The left rear lamp of a scooter shines from under the edge of its deck cover. This piece is the window, and it also carries the lamp board.

Origin: middle of the wheel axis, x forward, y left, z up. The cover's rear skirt is 2.5 mm thick. Its outer face follows a parabola from x -111.5 at y 0 to x -100.5 at y 200, taken at z -26, and leans inward by 2° going up. Its lower edge runs in a smooth curve near (y, z) = (62, -18.5), (110, -12.5) and (152, -3.5).

The board is 30 × 10 × 1.6 mm with two 2.2 mm holes 22 mm apart. Its rear face is centred at x -101.3, y 88, z -15.2, turned 7° to follow the edge. The chassis wall stands at x -95.5. Keep between y 30 and y 180. Expect spray, grit and -10 °C. 30,000 a year.

Clear polycarbonate takes stones at this height, and the red comes from the lamps. Moulding lets the window follow the skirt's bow exactly.

The visible pane hangs under the skirt from y 31 to y 152, 2.6 to 4.6 mm high. It keeps 0.2 to 0.3 mm from the edge and stands 0.3 mm proud of the skirt. Such a narrow pane can't be glued by its edge, so a 1.4 mm flange rises 5.5 mm behind the skirt, with 0.1 mm left for glue. That joint is long, hidden and closed against spray.

Two 4.2 mm posts on the back set the board's distance and its 7° turn. From each a 2.1 mm pin passes through the board and stands out 0.5 mm, enough for a drop of adhesive. The space behind the lens is open below, so the board is sealed with silicone. The board's inner face then lies at x -99.7, more than 4 mm clear of the chassis. Lens and board go into the cover as one unit.

The part in FreeCAD (millimetres):

```python
"""Left tail lens. A pane under the skirt's edge, on a flange that is glued behind the skirt."""

import math
import FreeCAD as App
import Part
from FreeCAD import Vector

DRAFT = 2
BOARD_T = 1.6
TAIL_LAMP_Y = 88
DECK_TOP = 18.5
SHELL_WALL = 2.5
DECK_FRONT, DECK_REAR, DECK_LOW, DECK_SPAN = (115, 100.5), (-111.5, -100.5), -26, 200  # in the middle and at the span
SKIRT = [(0, -18.5), (62, -18.5), (110, -12.5), (152, -3.5), (DECK_SPAN, 3)]  # lower edge: (y, z)
TAIL_LAMP = [(31, -23), (62, -23.5), (110, -17.5), (152, -6.5)]  # lower edge: (y, z)
LAMP_PITCH = 22
REAR_LAMP_AT, REAR_LAMP_TILT = (-101.3, TAIL_LAMP_Y, -15.2), 7  # middle of the board's rear face; the LEDs sit 2.6 lower, behind the middle of the pane


def outline(corners, x, inset=0):
    """A closed wire at x through (y, z) or (y, z, corner radius), counterclockwise, moved inward by inset."""
    points = [Vector(x, c[0], c[1]) for c in corners]
    pieces = []
    for i, corner in enumerate(corners):
        before = (points[i] - points[i - 1]).normalize()
        after = (points[(i + 1) % len(points)] - points[i]).normalize()
        inward = Vector(0, -before.z - after.z, before.y + after.y)
        at = points[i] + inward * (inset / (1 + before.dot(after)))
        if len(corner) > 2:
            turn = before.y * after.z - before.z * after.y
            r = corner[2] - math.copysign(inset, turn)
            half = before.getAngle(after) / 2
            reach = r * math.tan(half)
            middle = at + (after - before).normalize() * (r / math.cos(half) - r)
            pieces.append((at - before * reach, middle, at + after * reach))
        else:
            pieces.append((at,))

    edges = []
    for i, piece in enumerate(pieces):
        if len(piece) == 3:
            edges.append(Part.Arc(*piece).toShape())
        edges.append(Part.LineSegment(piece[-1], pieces[(i + 1) % len(pieces)][0]).toShape())
    return Part.Wire(edges)


def drafted(corners, start, end, draft=DRAFT):
    """The outline drawn from x = start, where it has its size, to end, narrowing by draft."""
    inset = abs(end - start) * math.tan(math.radians(draft))
    return Part.makeLoft([outline(corners, start), outline(corners, end, inset)], True, True)


def peg(d, start, end, at=(0, 0), draft=DRAFT):
    """A boss along x, d across at start, narrowing by draft toward end."""
    base, high = Vector(start, *at), abs(end - start)
    way = Vector(math.copysign(1, end - start), 0, 0)
    if draft:
        return Part.makeCone(d / 2, d / 2 - high * math.tan(math.radians(draft)), high, base, way)
    return Part.makeCylinder(d / 2, high, base, way)


def rod(d, start, end, at=(0, 0)):
    return peg(d, start, end, at, 0)


LAMP_HOLES = [(way * LAMP_PITCH / 2, 0) for way in (1, -1)]


def deck_body(wall, top=DECK_TOP):
    def level(z):
        less = wall + (z - DECK_LOW) * math.tan(math.radians(DRAFT))
        bows = []
        for way, (mid, end) in ((1, DECK_FRONT), (-1, DECK_REAR)):
            poles = [(end, -way * DECK_SPAN), (2 * mid - end, 0), (end, way * DECK_SPAN)]
            bows.append([Vector(x - way * less, y, z) for x, y in poles])
        edges = []
        for bow, following in (bows, bows[::-1]):
            curve = Part.BezierCurve()
            curve.setPoles(bow)
            edges += [curve.toShape(), Part.LineSegment(bow[-1], following[0]).toShape()]
        return Part.Wire(edges)

    return Part.makeLoft([level(DECK_LOW), level(top)], True, True)


def lamp_posts(at, wall_x, tilt=0):
    """Two posts from a lens to its board, each with a pin that passes through the board."""
    (x, y, z), a = at, math.radians(tilt)
    spots = [(y + u * math.cos(a), z + u * math.sin(a)) for u, v in LAMP_HOLES]
    through = x + math.copysign(BOARD_T + 0.5, x - wall_x)
    return [peg(4.4, wall_x, x, spot, 1) for spot in spots] + [rod(2.1, x, through, spot) for spot in spots]


(y0, z0), *bends, (y1, z1) = TAIL_LAMP
low = [(y0, z0), *[(*at, 120) for at in bends], (y1, z1)]
pane = [*low, (y1, SKIRT[3][1] - 0.25), *[(u, v - 0.1, 120) for u, v in SKIRT[2:0:-1]], (y0, SKIRT[0][1] - 0.1)]
flange = [*low, *[(u, v + 5.5) for u, v in SKIRT[3:0:-1]], (y0, SKIRT[0][1] + 5.5)]

lens = deck_body(-0.3).common(drafted(pane, -98, -118, 0.7))
lens = lens.fuse(deck_body(SHELL_WALL + 0.1).common(drafted(flange, -98, -118, 0.7))).removeSplitter()
lens = lens.cut(deck_body(SHELL_WALL + 1.5))
post_limit = deck_body(SHELL_WALL + 0.6)
lens = lens.multiFuse([post.common(post_limit) for post in lamp_posts(REAR_LAMP_AT, -110, REAR_LAMP_TILT)])

result = lens.removeSplitter()
Part.show(result)
```
